- The core of a robot's right hand: it joins five digits to the wrist, inside a soft 2 mm glove.
- Origin on the wrist axis, which runs along x. x to the thumb side, y out of the palm, z to the forearm.
- Wrist drive: a 16 mm disc facing +x at x = 13, with four M2 threads on an 11 mm circle. Opposite, a fixed 5 mm pin stands out of its mount from x = -18 to -23; it is glued in from outside once the hand is on. The drive's case, 20 mm wide in y, lies between the two and reaches down to z = -10. Bend ±35°.
- Finger pins (x, z, splay): (28, -80, 4°), (9.3, -80, 0°), (-9.3, -78, -3°), (-28, -73, -7°), all at y = 0.
- Thumb pin at (32, 22, -48) along (0.83, -0.51, 0.23). The thumb points along (0.49, 0.45, -0.75).
- Each digit has a metal shank, 6 × 7 mm, ending 30 mm behind its pin. Cords run 4.6 mm either side of it, the closing one in a 2 mm liner.
- Finger skins have 13.9 mm bores, the thumb's 13.3.
- Load: 50 N sideways or backward at a fingertip, 85 mm past its pin.
- 30 a year.

Five sockets at odd angles, cord ways and a hand-shaped outside suit resin printing. Milling would need a set-up for nearly every digit.

Each shank is bonded into a 6.2 × 7.2 mm socket. The 0.1 mm on each side holds epoxy and takes up the print's scatter. Round posts carry the sockets to 9.5 mm from the finger pins, so 20.5 mm of shank is held. The side load, taken to the middle of that length, is 50 × 105 = 5.2 N m and presses the socket wall with about 11 MPa. Backward, the cords' grooves leave only 3.8 to 4.7 mm of the shank's 6 mm face bearing, and the same moment presses with about 18 MPa. The posts are 14.2 mm across, 13.6 at the thumb, so the finger skins grip them.

Grooves beside each socket pass the cords, and a hollow, 13 mm through the palm's thickness, gives the liners room to fan out.

At the wrist a 5 mm cheek, buttressed from behind, screws to the drive. A 4 mm cheek opposite turns on the pin in a 5.2 mm hole, so the drive doesn't carry the hand alone.

CAD program (build123d, mm):

```python
"""Right palm."""

import functools
import math
from build123d import *

X, Y, Z = Vector(1, 0, 0), Vector(0, 1, 0), Vector(0, 0, 1)
CUT, KEEP = Mode.SUBTRACT, Mode.INTERSECT
SIDES = {"right": -1, "left": 1}
FAR = 1500
ALL = (-FAR, FAR)
CLEARANCE = {2: 2.4, 2.5: 2.9, 3: 3.4, 4: 4.5, 5: 5.5, 6: 6.6, 8: 9}  # ISO 273 medium


def polar(radius, angle, centre=(0, 0)):
    return centre[0] + radius * math.cos(math.radians(angle)), centre[1] + radius * math.sin(math.radians(angle))


def bolt_circle(diameter, count):
    return [polar(diameter / 2, (k + 0.5) * 360 / count) for k in range(count)]


def both(size):
    return -size, size


def oblong(x, y, radius=0):
    return [(x[0], y[0], radius), (x[1], y[0], radius), (x[1], y[1], radius), (x[0], y[1], radius)]


PHALANGES = 40, 25, 20
TENDON_ARM = 4.6
GLUE_GAP = 0.05
MINI_HORN_HOLES = bolt_circle(11, 4)
WRIST_FACE = 13
TONGUE = 5
WRIST_CHEEK = (-22.3, -18.3)
WRIST_PIN = (5, 10)
CORD_WAY = 1.3
LINER_SOCKET = (2.2, 2.5)
KNUCKLE_SOCKET = 21
POST = 9.5
COLLARS = (14.2, 13.6, 12.6, 11)
THUMB_ROLL = -35
HAND_SKIN = 2
SKIN_STRETCH = 0.4
KNUCKLE_BOND = 0.1  # epoxy on each side of a knuckle's shank; it takes up the printed palm's scatter
BONE = 7
KNUCKLE_SHANK = (6, 30)


def outline(corners):
    """A flat face through corners (x, y, z) or (x, y, z, radius)."""
    spots, runs = [Vector(c[:3]) for c in corners], []
    for k, corner in enumerate(corners):
        here, radius = spots[k], corner[3] if len(corner) > 3 else 0
        back, on = (spots[k - 1] - here).normalized(), (spots[(k + 1) % len(spots)] - here).normalized()
        if radius:
            half = math.radians(back.get_angle(on)) / 2
            leg = radius / math.tan(half)
            runs.append([here + back * leg, here + (back + on).normalized() * (radius / math.sin(half) - radius), here + on * leg])
        else:
            runs.append([here])
    edges = []
    for run, following in zip(runs, runs[1:] + runs[:1]):
        if len(run) == 3:
            edges.append(Edge.make_three_point_arc(*run))
        if (following[0] - run[-1]).length > 1e-6:
            edges.append(Edge.make_line(run[-1], following[0]))
    return Face(Wire(edges))


def slab(corners, axis, span):
    """An outline, given on the other two axes in x, y, z order, drawn along the axis over the span."""
    k, (low, high) = "xyz".index(axis), sorted(span)
    return Solid.extrude(outline([(*c[:k], low, *c[k:]) for c in corners]), (X, Y, Z)[k] * (high - low))


def prism(corners, axis, span, mode=Mode.ADD):
    add(slab(corners, axis, span), mode=mode)


def cylinders(diameter, axis, span, centres=((0, 0),)):
    k, (low, high) = "xyz".index(axis), sorted(span)
    return [Solid.make_cylinder(diameter / 2, high - low, Plane((*c[:k], low, *c[k:]), z_dir=(X, Y, Z)[k])) for c in centres]


def holes(diameter, axis, span, centres=((0, 0),)):
    add(cylinders(diameter, axis, span, centres), mode=CUT)


def graded(rows, step):
    """Rows at even steps, on curves that pass through the given ones and never overshoot them."""
    gaps = [math.hypot(max(math.dist(a[:2], b[:2]), math.dist(a[2:4], b[2:4])), b[4] - a[4]) for a, b in zip(rows, rows[1:])]
    rates = [[(v - u) / h for u, v in zip(a, b)] for a, b, h in zip(rows, rows[1:], gaps)]
    slopes = [rates[0], *([2 * p * q / (p + q) if p * q > 0 else 0 for p, q in zip(a, b)] for a, b in zip(rates, rates[1:])), rates[-1]]
    count, out = max(round(sum(gaps) / step), 5), []
    for i in range(count + 1):
        s, k = i * sum(gaps) / count, 0
        while k < len(gaps) - 1 and s > gaps[k]:
            s, k = s - gaps[k], k + 1
        t, h = s / gaps[k], gaps[k]
        out.append([(1 + 2 * t) * (1 - t) ** 2 * a + t * (1 - t) ** 2 * h * p + t * t * (3 - 2 * t) * b + t * t * (t - 1) * h * q
                    for a, b, p, q in zip(rows[k], rows[k + 1], slopes[k], slopes[k + 1])])
    return out


def level(z, back, front, half, *fullness):
    return back, z, front, z, half, *fullness


def enclosed(faces):
    body = Solid(Shell(faces))
    return body if body.volume > 0 else Solid(body.wrapped.Reversed())


class Sculpt:
    """A flowing body, lofted through rows (x, z of one edge, x, z of the other, half width in y, fullness at each edge).
    Fullness 2 is an ellipse, 6 nearly square. relief(point) raises the surface and warp(point) moves it;
    closed says which ends a shell covers, and crowd gathers the points of a ring toward its second edge."""

    def __init__(self, rows, step=15, around=24, closed=(False, False), relief=None, warp=None, crowd=0):
        self.rows = [(*r[:6], r[-1]) for r in rows]
        self.step, self.around, self.closed, self.relief, self.warp, self.crowd = step, around, closed, relief, warp, crowd

    def ring(self, xa, za, xb, zb, half, full_a, full_b):
        middle, reach, spots = Vector(xa + xb, 0, za + zb) / 2, Vector(xb - xa, 0, zb - za) / 2, []
        for k in range(self.around):
            turn = math.tau * k / self.around - math.pi
            c, s = polar(1, math.degrees(turn - self.crowd * math.sin(turn)))
            power = full_b if c > 0 else full_a
            spots.append(middle + (reach * c + Y * (half * s)) * (abs(c) ** power + abs(s) ** power) ** (-1 / power))
        return spots

    def raised(self, rings, height):
        """The rings moved along the surface's normal; the end rings stay flat."""
        last = len(rings) - 1
        normals = [[(ring[(k + 1) % self.around] - ring[k - 1]).cross(rings[min(i + 1, last)][k] - rings[max(i - 1, 0)][k]).normalized()
                    for k in range(self.around)] for i, ring in enumerate(rings)]
        outward = -math.copysign(1, normals[last // 2][self.around // 4].Y)
        moved = [[p + n * (outward * height(p)) for p, n in zip(ring, ways)] for ring, ways in zip(rings, normals)]
        for end, closed in zip((0, last), self.closed):
            a, b, c, d = rings[end][::self.around // 4]
            square = (c - a).cross(d - b).normalized()
            lifts = [(q - p).dot(square) for p, q in zip(rings[end], moved[end])]
            moved[end] = [q + square * (closed * sum(lifts) / self.around - lift) for q, lift in zip(moved[end], lifts)]
        return moved

    def sections(self, inset):
        rings, half = [self.ring(*row) for row in graded(self.rows, self.step)], self.around // 2
        if self.relief:
            rings = self.raised(rings, self.relief)
        if self.warp:
            rings = [[self.warp(p) for p in ring] for ring in rings]
        if inset:
            rings = self.raised(rings, lambda p: -inset)
        return [[Edge.make_spline((2 * r)[k:k + half + 1], [(r[(j + 1) % self.around] - r[j - 1]) / 2 for j in (k, k + half)],
                                  parameters=list(range(half + 1)), scale=False) for k in (0, half)] for r in rings]

    @functools.cache
    def faces(self, inset):
        """The right and the left flank, then the two ends."""
        sections = self.sections(inset)
        if self.warp:
            return list(Solid.make_loft([Wire(pair) for pair in sections]).faces())
        return [Shell.make_loft([Wire([pair[k]]) for pair in sections]).face() for k in (0, 1)] + [Face(Wire(sections[end])) for end in (0, -1)]

    def solid(self, inset=0):
        return enclosed(self.faces(inset))

    def right_half(self, inset=0):
        flank = self.faces(inset)[0]
        seams, rims = [[edge for edge in flank.edges() if (abs(edge.position_at(0.5).Y) < 0.01) == wanted] for wanted in (True, False)]
        chords = [Edge.make_line(rim @ 0, rim @ 1) for rim in rims]
        return enclosed([flank, Face(Wire(seams + chords)), *(Face(Wire(pair)) for pair in zip(rims, chords))])

    def shell(self, wall, inset=0):
        outer, inner = self.faces(inset), self.faces(inset + wall)
        faces = outer[:2] + inner[:2]
        for cap, floor, closed in zip(outer[2:], inner[2:], self.closed):
            faces += [cap, floor] if closed else [Face(cap.outer_wire(), [floor.outer_wire()])]
        return enclosed(faces)


STITCH = (1.2, 0.4)
KNUCKLES = {"index": (28, -80, 4), "middle": (9.3, -80, 0), "ring": (-9.3, -78, -3), "little": (-28, -73, -7)}
THUMB_ROOT, THUMB_SPREAD, THUMB_TILT, THUMB_REACH = (9, 0, -12), 33, 27, 48
HAND = Sculpt([level(31, -27, 27, 22, 2.2), level(10, -26, 26, 19, 2.6), level(-10, -28, 28, 18.5, 2.8), level(-32, -35, 35, 17, 2.8),
               (-38.5, -48, 38.5, -53, 14.5, 3.4),
               (-39, -59, 39, -66, 12.5, 4.5), (-38, -66, 38, -75, 11, 5.5)], 8, 32, (False, True))


def seams(form, *blades, depth=STITCH[1]):
    """Seams, sunk into a form's surface where thin blades cross it."""
    for blade in blades:
        add(blade.cut(form.solid(depth)).solids(), mode=CUT)


def digit_places(side):
    """Each digit's first joint on the hand: the digit hangs along -z and closes toward +y."""
    s = SIDES[side]
    flip = Rot(0, 0, 90 + 90 * s)
    places = {name: Pos(x, 0, z) * Rot(0, -splay, 0) * flip for name, (x, z, splay) in KNUCKLES.items()}
    places["thumb"] = Pos(*THUMB_ROOT) * Rot(0, -THUMB_SPREAD, 0) * Rot(-s * THUMB_TILT, 0, 0) * Pos(0, 0, -THUMB_REACH) * Rot(0, 0, -s * THUMB_ROLL) * flip
    return places


def bone_socket(width, span, gap=GLUE_GAP):
    return slab(oblong(both(width / 2 + gap), both(BONE / 2 + gap)), "z", span)


def tendon_ways(span):
    """Grooves along a bone's socket, for the tendon and the return cord."""
    return slab(strap((0, -TENDON_ARM), (0, TENDON_ARM), CORD_WAY), "z", span)


PALM_TOP = -17


@functools.cache
def make_right_palm():
    places, (shank, depth) = digit_places("right"), KNUCKLE_SHANK
    with BuildPart() as palm:
        add(HAND.solid(HAND_SKIN - SKIN_STRETCH))
        prism([(-50, PALM_TOP), (50, PALM_TOP), (50, -66), (0, -62), (-50, -55)], "y", ALL, KEEP)
        add(places["thumb"] * cylinders(18, "z", (0, PHALANGES[0] / 2 + 0.5))[0], mode=CUT)
        for name, place in places.items():  # the posts that the knuckles are bonded into
            add(place * cylinders(COLLARS[name == "thumb"], "z", (POST, depth + 2 if name == "thumb" else KNUCKLE_SOCKET))[0])
        prism([(-15, 0), (12, 0), (12, -33), (27.5, -45), (27.5, -50), (0, -49), (-26, -43), (-26, -38), (-15, -24)], "y", both(6.5), CUT)  # room for the tendons
        prism([(-12.5, PALM_TOP), (12.5, PALM_TOP), (6, -30), (-6, -30)], "x", (-13, 11), CUT)
        prism([(-9, PALM_TOP - 2), (9, PALM_TOP - 2), (9, 9, 9), (-9, 9, 9)], "x", (WRIST_FACE, WRIST_FACE + TONGUE))
        prism([(WRIST_FACE + TONGUE + out, z) for out, z in ((0, PALM_TOP - 2), (6, PALM_TOP - 2), (0, -7))], "y", both(9))  # the cheek's buttress
        holes(CLEARANCE[2], "x", ALL, MINI_HORN_HOLES)
        prism([(-10, PALM_TOP - 2), (10, PALM_TOP - 2), (6, 7, 6.5), (-6, 7, 6.5)], "x", WRIST_CHEEK)
        holes(WRIST_PIN[0] + 0.2, "x", WRIST_CHEEK)
        add(places["thumb"] * slab(oblong(both(3.5), both(6), 2), "z", (depth, 44)), mode=CUT)
        for place in places.values():
            add(place * bone_socket(shank, (0, depth + 2), KNUCKLE_BOND), mode=CUT)
            add(place * tendon_ways((0, depth + 2)), mode=CUT)
            add(place * slab(strap((0, 0), (0, TENDON_ARM), LINER_SOCKET[0]), "z", (KNUCKLE_SOCKET, depth + 2)), mode=CUT)
    return palm.part


def strap(a, b, width):
    """An outline with round ends about two points."""
    turn = math.degrees(math.atan2(b[1] - a[1], b[0] - a[0]))
    return [(*polar(width / math.sqrt(2), turn + corner, end), width / 2) for end, corner in ((a, 135), (a, 225), (b, -45), (b, 45))]


result = make_right_palm()
```
